In a small toy gearbox, a gear turns loose on a fixed-length shaft at about 1,470 rpm. Something has to keep it from drifting out of mesh.

Requirements, measured along the shaft from the end of the gear's hub:
- The hub's end is a ring, 4.9 mm outside and 3.2 mm inside.
- The flange of a brass bearing, 5.5 mm across, stands at 6.2 mm.
- The gear may float by 0.1 to 0.3 mm in all.
- The shaft is a steel hexagon, 3 mm over its corners; the piece slides on by hand.
- The mesh pushes the gear the other way, so only drift and knocks arrive here, up to 2.5 N.
- Keep within 5 mm of the shaft's axis.
- Greased, indoors. 30,000 a year.

The gap is 6.2 mm and the gear needs a little float, so the length is 6.0 mm. That leaves 0.2 mm, in the middle of the range.

A plain ring does the job. Its 3.15 mm bore slides over the hexagon's corners with 0.15 mm to spare. The outside is 4.2 mm, far less than the room allows. That still covers about 6 mm² of the hub's end, so a 2.5 N knock gives 0.4 MPa, and it keeps the rubbing radius near 1.8 mm, where friction takes little torque.

Brass runs well against the steel corners and the plastic hub. The ring is extruded cold from wire and pierced, which wastes little metal and sets the length in the die. It has no head, step or right way round, so it can't be fitted wrongly.

CAD program (CadQuery, mm):

```python
"""Spacer."""

import cadquery as cq

HEX_BORE = 3.15
SPACER_D = 4.2
SPACER_LONG = 6.0

outer = SPACER_D
bore = HEX_BORE
long = SPACER_LONG

result = cq.Workplane("XY").circle(outer / 2).circle(bore / 2).extrude(long)
```
